- The wiping blade of a floor squeegee: it gathers the water that a suction channel in front of it takes up.
- Datum: the line of five M3 screws, 100 mm apart, the middle one on the centre line.
- Behind the channel's flat rear face, 470 mm long and ending 9 mm below the datum.
- A steel strip clamps it from behind, from 7 mm above to 7 mm below the datum.
- A rail leaves room up to 8.7 mm above the datum.
- The front blade and two end seals reach 26 mm below the datum and should just touch the floor in work.
- Springs and weight press the squeegee down with 16 N. It is dragged forward over tiles and joints.
- Dirty water and detergent. A wearing part: 2,000 a year for new machines.

A blade that stands upright chatters. It has to lean back and wipe with one edge. So I let it reach 28 mm below the screws, 2 mm further than the front blade and end seals. It bends until those touch the floor, and they then stop it folding flat.

The bend starts at the clamp strip's lower edge, which leaves 21 mm of free rubber. At 2 mm thick it is soft enough to follow joints in the tiles.

EPDM stands water and detergent. A flat strip needs only a steel-rule die, which keeps a wearing part cheap.

The strip is 470 x 36 mm. Its top ends 8 mm above the screws, just under the rail. The 3.4 mm holes lie symmetrically about the middle, so a worn blade can be turned back to front to offer a second sharp edge.

CAD program (build123d, mm):

```python
"""Rear blade."""

import math
from build123d import *

CUT = Mode.SUBTRACT
CLEAR = {3: 3.4, 4: 4.5, 5: 5.5, 6: 6.6, 8: 9}
SQUEEGEE_HALF = 235
LIFT = 26


def outline(corners, plane=Plane.XY, closed=True):
    """A wire through corners (u, v) or (u, v, radius)."""
    count, ends, edges = len(corners), [], []
    for k, corner in enumerate(corners):
        here, radius = Vector(*corner[:2]), corner[2] if len(corner) > 2 else 0
        if not radius:
            ends.append((here, None, here))
            continue
        a, b = ((Vector(*corners[(k + i) % count][:2]) - here).normalized() for i in (-1, 1))
        half = math.acos(a.dot(b)) / 2
        ends.append((here + a * radius / math.tan(half), here + (a + b).normalized() * (radius / math.sin(half) - radius), here + b * radius / math.tan(half)))
    for k, (start, middle, end) in enumerate(ends):
        if middle is not None:
            edges.append(Edge.make_three_point_arc(*map(plane.from_local_coords, (start, middle, end))))
        following = ends[(k + 1) % count][0]
        if (closed or k < count - 1) and (following - end).length > 1e-6:
            edges.append(Edge.make_line(*map(plane.from_local_coords, (end, following))))
    return Wire(edges)


def oblong(w, h, r, u=0, v=0):
    return [(u + i * w / 2, v + k * h / 2, r) for i, k in ((1, -1), (1, 1), (-1, 1), (-1, -1))]


BLADE_SCREWS = (-200, -100, 0, 100, 200)
BLADE_T = 2
SQUEEGEE_DROP = 4
CARRIER_TOP = LIFT + 35
BLADE_LINE = LIFT + 24
NOTCH = (3, 5)
z0 = LIFT - SQUEEGEE_DROP
z1 = CARRIER_TOP - 3
notches = ()
half = SQUEEGEE_HALF
holes = BLADE_SCREWS
t = BLADE_T
d = CLEAR[3]
line = BLADE_LINE

with BuildPart() as strip:
    with BuildSketch():
        add(Face(outline(oblong(2 * half, z1 - z0, 2, 0, (z0 + z1) / 2 - line))))
        with Locations(*[(x, 0) for x in holes]):
            Circle(d / 2, mode=CUT)
        if notches:
            with Locations(*[(x, z0 - line) for x in notches]):
                SlotOverall(2 * NOTCH[1], NOTCH[0], rotation=90, mode=CUT)
    extrude(amount=t)

result = strip.part
```
